This is the floor and frame of a round indoor robot, 2,000 a year, that crosses 4 mm door strips. From a datum on the floor midway between the drive wheels it takes two wheel modules from below, their housings 80 to 131 mm out on each side, with screw lugs from 68 to 143 mm, and their motors reaching in to 42 mm; a battery of 132 × 22 × 40 mm lying across, 84 mm ahead and 7 mm up; its connector above it, 14 mm to the left, on two screws 29 mm apart and 55 mm up; a 6 mm caster stem 125 mm ahead, its washer bearing 36 mm up, which brings 7 N m when it hits a strip; a tail roller's leaf spring on two screws 22 mm apart, 81 mm behind and 24 mm up; a drawer 208 mm wide from 60 mm behind, its underside 21.6 mm up, but for a tunnel 41 mm wide, its roof 41 mm up, over the tail roller and its spring; a circuit board 64 mm up; and a top cover seated 58 mm up. It also takes a sensor carrier and the bumper's leaf spring on six screws, 48 mm up; five infrared sensors that look down, four at 147 mm radius and one at 137 mm; two charging contacts, 42 mm out and 119 mm ahead; two steel ballast blocks, 39 mm out, 105 mm ahead and 17 mm up; and a 28 mm loudspeaker, 3 mm behind. Covers 2.5 mm thick lie under it, 4.5 mm off the floor, and the bumper's inner wall, at 168.8 mm radius, moves in by 3 mm.

So many seats on one floor call for an ABS moulding: a dish with a 2.2 mm floor, 7 mm up, whose edge slopes at 45° to ride over obstacles. From 60 mm behind the datum the floor rises by 5°, so the tail can dip on its roller.

The caster decides the front. A bare socket 11.6 mm across with a 6 mm bore has a section modulus of 142 mm³, so 7 N m would give 49 MPa, more than ABS bears. Six gussets brace it, and the rear one runs into the battery bay's wall. Four snap fingers above the socket hold the stem's neck and stay out of the bending.

Battery and wheel modules enter from below, so their rooms open downward. Collars round the wheel openings and ribs under the leaf spring stiffen the floor where it is cut. Tall screw pillars are cored from below to keep their walls thin, and rib roots have 0.8 mm radii.

CAD program (CadQuery, mm):

```python
"""Chassis."""

import math
import cadquery as cq

SIDES = (1, -1)  # left, right
DRAFT = 0.6
LEAN = math.tan(math.radians(DRAFT))
WALL = 2.2
ROOT, RIB_ROOT = 1, 0.8  # inside corners of mouldings have half a wall's radius, those of ribs and thin walls less
PILOT = 2.3
PILOT_SMALL = 1.8
GRID = 12


def polar(r, angle):
    """A place at that radius, so many degrees to the left of straight ahead."""
    return r * math.sin(math.radians(angle)), -r * math.cos(math.radians(angle))


def both(*places):
    """Each place on the left, then on the right."""
    return [(side * x, y) for x, y in places for side in SIDES]


BUMPER_R = 172
BUMPER_Z = 20.5
MULLIONS = [28, 54]  # degrees
LEAF_T = 0.4
BODY_R, BODY_Y, SEAM_Y, RIM_Z = 164.3, 5, 0.4, 21.5
FLOOR_Z, FLOOR_R, TUB_R, FRONT_WALL_Z, REAR_WALL_Z = 7, 146, 157, 48, 80.5
RISE_Y, RISE = 60, 5  # behind the wheels the floor rises by so many degrees
FLOOR_TOP = FLOOR_Z + WALL
WELL_Z, CUP_Z = 58, 9.8  # where the top cover's wells and the lower covers' cups seat
WELLS_ON_BAY = both((62, -89))
WELLS = both((56, 36), (137.5, 2), (120, 64)) + [(0, 32)]
TABS = [side * angle for angle in (14.5, 58.5) for side in SIDES]  # the bumper's strip hooks under them
BALLAST_PITCH = 2 * GRID
NOSE_BALLAST = (39, -104.8)
NOSE_BALLAST_Z = 17
BOX_X = (80, 131)
BOX_Y = (-41.5, 43)
NOSE = (111.4, -77)
BOX_SCREWS, MODULE_SCREWS = [(74.5, 22), (136.5, 26), (96, -82.5)], [(66, -6), (138.5, -22)]
MOTOR_BAY = (36, -62, -20)
CASTER_AT = (0, -125)
CASTER_D = 40
CASTER_ROOF = 36
STEM_D = 6
STEM_NECK = 5.2
STEM_Z = (23.5, 60.5, 62.5, 65.5)
SOCKET_D, SOCKET_Z, FINGERS_D, CASTER_RIBS_Z = 11.6, 54, 9, 42.7  # the socket is closed up to that height, and its gussets fall from there to the well's rim
REAR_Y = 134
REAR_Z = 24
REAR_ROOT_W = 38
REAR_SCREWS = both((11, 81))
REAR_HEEL = 66
REAR_WINDOW = (17.5, REAR_Y - 13, REAR_Y + 15)
BATTERY, BATTERY_Y, BATTERY_PLUG_X = (132, 22, 40), -84, 14
BAY_TOP, BATTERY_BAY = 50, [size / 2 + 0.9 for size in BATTERY[:2]]
CONNECTOR, CONNECTOR_EAR = (18, 8), (14.5, 5, 1.5)  # the battery connector's nose; its ears' screws, height and thickness
BOTTOM_SCREWS = both((64, -109), (20, -56)) + [(0, 47)]
SPEAKER_AT = (0, 3)
CONTACT_AT = (42, -119)
CONTACT = (14, 14)
CONTACT_Z = (6.4, 16)
CONTACT_SCREW = 12
DRAWER_X, DRAWER_Y, DRAWER_Z, RAIL_X, BAY_KNEE = 104, 60, (RIM_Z + 0.1, 64), 66, 92
CARGO_WALL = (DRAWER_Y - 2.6, DRAWER_Y + 0.17)  # before the drawer: its two faces at the floor
REAR_RIBS = (REAR_ROOT_W / 2 + 2.5, DRAWER_Z[0] - 0.4)  # beside the rear spring and under the drawer: place and top
LATCH_Y = (112, 138)
EYE, EYE_CLIP, EYE_SHELF = (14.8, 9, 10), 6.8, 1.4  # an infrared sensor's housing over its two clips, their width, and the shelf that they grip
CLIFF_EYES = [(147, side * angle) for angle in (17, 64) for side in SIDES]
TRACKER, EYE_Z = (137, 41), 17
CARRIER_R = 139
LEAF_SCREWS, CARRIER_SCREWS = both((22, -146.5)), both(polar(146.5, MULLIONS[1]), polar(122, 40))
SPEAKER_D = 28
MAIN_Z = 64
MAIN_ON_BAY, MAIN_ON_FLOOR = both((40, -86)), both((20, -28)) + [(0, -46)]
PILLARS = [(WELLS, WELL_Z), (MAIN_ON_FLOOR, MAIN_Z), (CARRIER_SCREWS, FRONT_WALL_Z), (LEAF_SCREWS, FRONT_WALL_Z - LEAF_T)]  # the chassis' tall screw bosses: places and top


def drawn(sketch, z0, z1, draft=DRAFT):
    """The sketch as a solid from z0 to z1 that narrows on its way by the draft."""
    return cq.Workplane("XY", origin=(0, 0, z0)).placeSketch(sketch).extrude(z1 - z0, taper=draft)


def figure(corners, r=0):
    sketch = cq.Sketch().polygon([*corners, corners[0]])
    return sketch.vertices().fillet(r) if r else sketch


def block(x0, x1, y0, y1, z0, z1, r=0, draft=DRAFT):
    x0, x1 = sorted((x0, x1))
    return drawn(figure([(x0, y0), (x1, y0), (x1, y1), (x0, y1)], r), z0, z1, draft)


def brick(x0, x1, y0, y1, z0, z1, r=0):
    return block(x0, x1, y0, y1, z0, z1, r, 0)


def spun(profile):
    """A solid turned about z from corners (r, z)."""
    return cq.Workplane("YZ").polyline(profile).close().revolve(360, (0, 0, 0), (0, 1, 0))


def boss(d, z0, z1, draft=DRAFT):
    """A round boss or cored hole, d across at z1 and wider by the draft at z0, where it starts."""
    return spun([(0, z0), (d / 2 + abs(z1 - z0) * math.tan(math.radians(draft)), z0), (d / 2, z1), (0, z1)])


def disc(d, z0, z1):
    return boss(d, z0, z1, 0)


def pilot(d, mouth, floor, lead=0.4):
    """A straight hole with a lead-in at its mouth."""
    return spun([(0, mouth), (d / 2 + lead, mouth), (d / 2, mouth + math.copysign(lead, floor - mouth)), (d / 2, floor), (0, floor)])


def facing(r, angle):
    """A place on a circle, turned so that its -y points outward."""
    return cq.Location((*polar(r, angle), 0), (0, 0, angle))


def placed(tool, places):
    """The tool at each place."""
    spots = [place if isinstance(place, cq.Location) else cq.Location((*place, 0)) for place in places]
    return cq.Workplane("XY").newObject([tool.val().moved(spot) for spot in spots])


def inside_corners(body, least=49):
    """The edges at which two faces meet in an inside corner that turns by so many degrees at least."""
    solid, normals, corners = body.val(), {}, []
    for face in solid.Faces():
        for edge in face.Edges():
            key, middle = hash(edge), edge.positionAt(0.5)
            normal = face.normalAt(middle)
            if key in normals and normal.cross(normals[key]).Length > math.sin(math.radians(least)):
                # beside an inside corner there is material in front of one face and behind the other
                if solid.isInside(middle + (normal - normals[key]).normalized() * 0.005):
                    corners.append(edge)
            normals[key] = normal
    return corners


def module_opening(z0, z1, grow=0, r=0):
    """The hole in the floor that the left wheel module passes, from z0 to z1."""
    (x0, x1), (y0, y1), (x, front, rear), g = BOX_X, BOX_Y, MOTOR_BAY, grow + 0.7
    if r:
        opening = drawn(figure([(x - grow, front - grow), (x0 - 4.5 - g, front - grow), (x0 - 4.5 - g, NOSE[1] - g), (NOSE[0] + 4.2 + g, NOSE[1] - g), (NOSE[0] + 4.2 + g, y0 - g),
                                (x1 + g, y0 - g), (x1 + g, y1 + g), (x0 - g, y1 + g), (x0 - g, rear + grow), (x - grow, rear + grow)], r), z0, z1)
    else:  # motor, nose and box overlap, which keeps the corners between them sharp
        opening = (
            block(x - grow, x0 + 20, front - grow, rear + grow, z0, z1)
            .union(block(x0 - 4.5 - g, NOSE[0] + 4.2 + g, NOSE[1] - g, rear - 10, z0, z1))
            .union(block(x0 - g, x1 + g, y0 - g, y1 + g, z0, z1))
        )
    return opening.union(placed(boss(2 * (6.5 + g - abs(z1 - z0) * LEAN), z0, z1), BOX_SCREWS))


def floor_rise(lift, r):
    """All that lies under the floor's rise behind the wheels, lifted so far, inside that radius."""
    z, run = FLOOR_Z + lift, 120
    return (
        cq.Workplane("YZ")
        .polyline([(RISE_Y, FLOOR_Z - 1), (RISE_Y + run, FLOOR_Z - 1), (RISE_Y + run, z + run * math.tan(math.radians(RISE))), (RISE_Y, z)])
        .close()
        .extrude(r + 1, both=True)
        .intersect(disc(2 * r, 0, RIM_Z))
    )


def under_tub():
    """All that lies under the chassis' dish, whose edge slopes at 45 degrees."""
    z = FLOOR_Z + TUB_R + 1 - FLOOR_R
    return spun([(0, -5), (200, -5), (200, z), (TUB_R + 1, z), (FLOOR_R, FLOOR_Z), (0, FLOOR_Z)]).union(floor_rise(0, TUB_R))


def clip_room(top, bottom):
    """The room for an infrared sensor's barbs, under the shelf that it stands on."""
    x, y = EYE[0] / 2 + 0.9, EYE_CLIP / 2 + 0.3
    return block(-x, x, -y, y, bottom, top - EYE_SHELF)


def clip_seat(top, bottom):
    x, y = EYE[0] / 2 + 0.1, EYE_CLIP / 2 + 0.1
    return brick(-x, x, -y, y, top, top - EYE_SHELF).union(clip_room(top, bottom))


def floor_eyes():
    return [facing(r, angle) for r, angle in CLIFF_EYES + [TRACKER]]


def nose_ballast_screws():
    return [(x + u, y) for x, y in both(NOSE_BALLAST) for u, _ in both((BALLAST_PITCH / 2, 0))]


def contact_screws():
    return [(x + u, y) for x, y in both(CONTACT_AT) for u, _ in both((CONTACT_SCREW, 0))]


def connector_screws():
    return [(BATTERY_PLUG_X + x, BATTERY_Y) for x, _ in both((CONNECTOR_EAR[0], 0))]


def stem_socket():
    r, bead = STEM_D / 2 + 0.03, STEM_NECK / 2 + 0.05
    return spun([(0, CASTER_ROOF), (r + 0.5, CASTER_ROOF), (r, CASTER_ROOF + 0.5), (r, STEM_Z[1] - 0.5), (bead, STEM_Z[1] + 0.1), (bead, STEM_Z[2]), (0, STEM_Z[2])])


def gusset(corners, thick):
    """A rib along +x from its corners (x, z), so thick at its foot and drafted upward."""
    foot, top = min(z for _, z in corners), max(z for _, z in corners)
    rib = cq.Workplane("XZ").polyline(corners).close().extrude(thick, both=True)
    return rib.intersect(block(-100, 100, -thick / 2, thick / 2, foot, top))


def caster_well():
    """The caster's well, about the stem. Six gussets brace the closed socket, and the rear one ties it to the battery bay."""
    roof, top, r, rim = CASTER_ROOF + WALL, SOCKET_Z - 1.5, SOCKET_D / 2 - 0.5, CASTER_D / 2 + 2.4
    bay, carrier = BATTERY_Y - BATTERY[1] / 2 - 2 - CASTER_AT[1], CARRIER_R + CASTER_AT[1] - 1
    side_rib = gusset([(r, roof), (rim, roof), (rim, CASTER_RIBS_Z - 2), (r, top)], 2)
    front_rib = gusset([(r, roof), (rim, roof), (rim, CASTER_RIBS_Z - 2), (carrier, CASTER_RIBS_Z), (r, top)], 2)
    rear_rib = gusset([(r, roof), (rim, roof), (rim, FLOOR_TOP), (bay, FLOOR_TOP), (bay, BAY_TOP - 1.5), (r, top)], 2.6)
    well = boss(CASTER_D + 3 + 2 * WALL, FLOOR_TOP, roof).union(boss(SOCKET_D, roof, SOCKET_Z))
    for rib, angles in ((side_rib, (30, 150, 210, 330)), (front_rib, (270,)), (rear_rib, (90,))):
        well = well.union(placed(rib, [facing(0, angle) for angle in angles]))
    return well


def cargo_walls():
    """The cargo bay's sides, which turn outward to the dish's wall."""
    x, y, front = DRAWER_X + 1.2, BAY_KNEE, CARGO_WALL[0]
    straight = figure([(x - 1.45, front), (x + 1.45, front), (x + 1.45, y + 3), (x - 1.45, y + 0.5)])
    slanting = figure([(x - 1.45, y - 2.9), (x + 21.45, y + 20), (x + 19.4, y + 22.05), (x - 1.45, y + 1.2)])
    wall = drawn(straight, FLOOR_TOP, REAR_WALL_Z).union(drawn(slanting, FLOOR_TOP, REAR_WALL_Z))
    return wall.mirror("YZ", union=True)


def chassis_floor():
    """The floor with the walls, ribs and bosses that stand on it, all with rounded roots."""
    bx, by = BATTERY_BAY
    (rib, low), (x, y), first = REAR_RIBS, REAR_SCREWS[0], WELLS[-1][1]
    floor = (
        disc(2 * BUMPER_R, FLOOR_Z - 1, FLOOR_TOP)
        .union(floor_rise(WALL, BUMPER_R))
        .union(cargo_walls())
        .union(block(-DRAWER_X - 1, DRAWER_X + 1, *CARGO_WALL, FLOOR_TOP, DRAWER_Z[1]))  # the drawer's stop and rails
        .union(placed(block(-1, 1, DRAWER_Y - 1, 150, FLOOR_TOP, DRAWER_Z[0]), both((RAIL_X, 0))))
        .union(module_opening(FLOOR_TOP, 17, 2).mirror("YZ", union=True))
    )
    for side in SIDES:
        floor = floor.union(block(side * 29.4, side * 31.2, BATTERY_Y + by + 1, DRAWER_Y - 1, FLOOR_TOP, 24))
        floor = floor.union(block(side * 30, side * (BOX_X[0] - 1), 7, 8.8, FLOOR_TOP, 17))
    floor = (
        floor.union(block(-bx - WALL, bx + WALL, BATTERY_Y - by - WALL, BATTERY_Y + by + WALL, FLOOR_TOP, BAY_TOP, r=4))
        .union(placed(block(-0.9, 0.9, first, TUB_R - 3, FLOOR_TOP, low), both((rib, 0))))  # the rear spring's ribbed seat
        .union(block(-30, 30, first - 0.9, first + 0.9, FLOOR_TOP, low))
        .union(placed(block(-0.9, 0.9, DRAWER_Y - 1, y, FLOOR_TOP, REAR_Z - 1), both((x, 0))))
        .union(placed(block(-rib, rib, -0.9, 0.9, FLOOR_TOP, low), [(0, REAR_HEEL), (0, y)]))
        .union(placed(caster_well(), [CASTER_AT]))
        .union(placed(block(-EYE[0] / 2 - 2.7, EYE[0] / 2 + 2.7, -EYE[1] / 2 - 1, EYE[1] / 2 + 1, FLOOR_Z, EYE_Z, r=1.5), floor_eyes()))
    )
    for places, d, foot, top in ((connector_screws(), 5, BAY_TOP, BAY_TOP + CONNECTOR_EAR[1]), (WELLS_ON_BAY, 6.6, BAY_TOP, WELL_Z), (MAIN_ON_BAY, 6.6, BAY_TOP, MAIN_Z),
                                 (nose_ballast_screws(), 7, FLOOR_TOP, NOSE_BALLAST_Z), (contact_screws(), 4.8, FLOOR_TOP, CONTACT_Z[1]), (REAR_SCREWS, 6.4, FLOOR_TOP, REAR_Z),
                                 *[(places, 7.6, FLOOR_Z, top) for places, top in PILLARS]):
        floor = floor.union(placed(boss(d, foot, top), places))
    floor = floor.newObject(inside_corners(floor)).fillet(RIB_ROOT)
    return floor.intersect(disc(2 * TUB_R - 2.2, 0, 90))


def snap_fingers():
    """Four fingers on the socket, which hold the caster's stem by its neck."""
    slot = block(-0.75, 0.75, -6, 6, STEM_Z[3], SOCKET_Z + 0.5)
    return boss(FINGERS_D, SOCKET_Z, STEM_Z[2] - 0.1).cut(placed(slot, [facing(0, 45), facing(0, 135)]))


def chassis_hollows():
    """The rooms for battery and caster, the windows, the pillars' cores and the screw holes."""
    (bx, by), (x, y0, y1), (w, d) = BATTERY_BAY, REAR_WINDOW, [size / 2 + 0.3 for size in CONTACT]
    battery = block(-bx, bx, BATTERY_Y - by, BATTERY_Y + by, FLOOR_Z, BAY_TOP - WALL, r=1.6).faces(">Z").edges().fillet(ROOT)
    caster = boss(CASTER_D + 3, FLOOR_Z, CASTER_ROOF).faces(">Z").edges().fillet(ROOT).union(stem_socket())
    plug = cq.Workplane("XY", origin=(BATTERY_PLUG_X, BATTERY_Y, BAY_TOP - WALL)).box(CONNECTOR[0] + 0.4, CONNECTOR[1] + 0.4, WALL, centered=(True, True, False))
    speaker = pilot(SPEAKER_D + 0.2, FLOOR_TOP + 4, FLOOR_TOP + 1).union(disc(SPEAKER_D - 4, 0, FLOOR_TOP + 1))
    hollows = (
        battery.union(placed(caster, [CASTER_AT]))
        .union(plug)
        .union(brick(-x, x, y0, y1, FLOOR_Z, REAR_RIBS[1], r=3))
        .union(placed(speaker, [SPEAKER_AT]))
        .union(placed(brick(-w, w, -d, d, 0, FLOOR_TOP), both(CONTACT_AT)))
    )
    for places, mouth, floor in ((connector_screws(), BAY_TOP + CONNECTOR_EAR[1], BAY_TOP - 0.8), (contact_screws(), CONTACT_Z[1], FLOOR_TOP)):
        hollows = hollows.union(placed(pilot(PILOT_SMALL, mouth, floor, 0.3), places))
    for places, mouth, floor in ((nose_ballast_screws(), NOSE_BALLAST_Z, FLOOR_TOP - 0.8), (WELLS_ON_BAY, WELL_Z, BAY_TOP - 0.8), (MAIN_ON_BAY, MAIN_Z, BAY_TOP - 0.8), (REAR_SCREWS, REAR_Z, REAR_Z - 12)):
        hollows = hollows.union(placed(pilot(PILOT, mouth, floor), places))
    for places, top in PILLARS:
        hollows = hollows.union(placed(boss(4.2, FLOOR_Z - 1, top - 10.4), places))
        hollows = hollows.union(placed(pilot(PILOT, top, top - 9), places))
    return hollows


(rib, low), lean = REAR_RIBS, (REAR_WALL_Z - RIM_Z) * LEAN
chassis = (
    spun([(0, FLOOR_Z), (TUB_R, FLOOR_Z), (TUB_R, RIM_Z - 0.5), (TUB_R - lean, REAR_WALL_Z), (TUB_R - 2.6 + lean, REAR_WALL_Z), (TUB_R - 2.6, 18.6), (FLOOR_R - 1, FLOOR_TOP), (0, FLOOR_TOP)])
    .cut(block(-170, 170, -170, SEAM_Y - 12, 90, FRONT_WALL_Z))
    .cut(block(-DRAWER_X - 1.5, DRAWER_X + 1.5, DRAWER_Y, 170, 90, RIM_Z))
)

# the ledge under the top cover's skirt
outer_r, inner_r, ledge_y = BODY_R - 0.3, TUB_R - 1.5, SEAM_Y + 0.5
outer_x, inner_x = math.sqrt(outer_r**2 - (ledge_y - BODY_Y) ** 2), math.sqrt(inner_r**2 - ledge_y**2)
ledge = (
    cq.Workplane("XY", origin=(0, 0, RIM_Z - 2))
    .moveTo(outer_x, ledge_y)
    .threePointArc((0, BODY_Y + outer_r), (-outer_x, ledge_y))
    .lineTo(-inner_x, ledge_y)
    .threePointArc((0, inner_r), (inner_x, ledge_y))
    .close()
    .extrude(2)
)
chassis = chassis.union(ledge).union(placed(brick(-10, 10, -8.3, 1.5, BUMPER_Z + 0.5, BUMPER_Z + 2.7, r=1), [facing(TUB_R, angle) for angle in TABS]))
for top, r in ((RIM_Z, ROOT / 2), (BUMPER_Z + 2.7, ROOT)):  # on the ledge, and on the tabs
    edges = [edge for edge in inside_corners(chassis) if abs(edge.positionAt(0.5).z - top) < 0.1 and edge.Length() > 10]
    chassis = chassis.newObject(edges).fillet(r)

chassis = chassis.union(floor_rise(WALL, TUB_R - 1.5)).union(cargo_walls().intersect(disc(2 * TUB_R - 2.2, 0, 90)))
edges = []
for edge in inside_corners(chassis, 20):
    middle = edge.positionAt(0.5)
    if math.hypot(middle.x, middle.y) < TUB_R - 2 and FLOOR_Z + 1 <= middle.z <= REAR_WALL_Z:
        edges.append(edge)
chassis = chassis.newObject(edges).fillet(RIB_ROOT)

chassis = (
    chassis.cut(brick(-9, 9, -170, -150, FRONT_WALL_Z - LEAF_T - 0.1, FRONT_WALL_Z))
    .union(chassis_floor())
    .union(block(rib, RAIL_X, LATCH_Y[1] - 0.7, LATCH_Y[1] + 1.4, FLOOR_TOP, RIM_Z))  # the drawer's striker, and a notch for the stub of its gate
    .cut(block(-6, 6, DRAWER_Y - 4, DRAWER_Y + 1, DRAWER_Z[1], DRAWER_Z[1] - 3.5))
    .union(block(1 - REAR_ROOT_W / 2, REAR_ROOT_W / 2 - 1, REAR_HEEL - 0.75, REAR_HEEL + 0.75, low, REAR_Z))  # under the rear spring's heel
    .union(placed(snap_fingers(), [CASTER_AT]))
    .union(placed(boss(SPEAKER_D + 4, FLOOR_TOP, FLOOR_TOP + 4), [SPEAKER_AT]))
    .cut(chassis_hollows())
    .cut(placed(clip_seat(EYE_Z, FLOOR_Z - 1), floor_eyes()))
)

# bosses that take a cover's cup and its screw from below
cups = BOTTOM_SCREWS + both(*MODULE_SCREWS)
chassis = (
    chassis.union(placed(boss(13, FLOOR_Z, CUP_Z + 2), cups))
    .union(placed(boss(6.4, CUP_Z + 2, CUP_Z + 10), cups))
    .cut(placed(disc(9.9, FLOOR_Z, CUP_Z), cups))
    .cut(placed(pilot(PILOT, CUP_Z, CUP_Z + 8.5), cups))
    .cut(module_opening(22, FLOOR_Z - 1, 0.1, ROOT).mirror("YZ", union=True))
    .cut(under_tub())
)

result = chassis
```
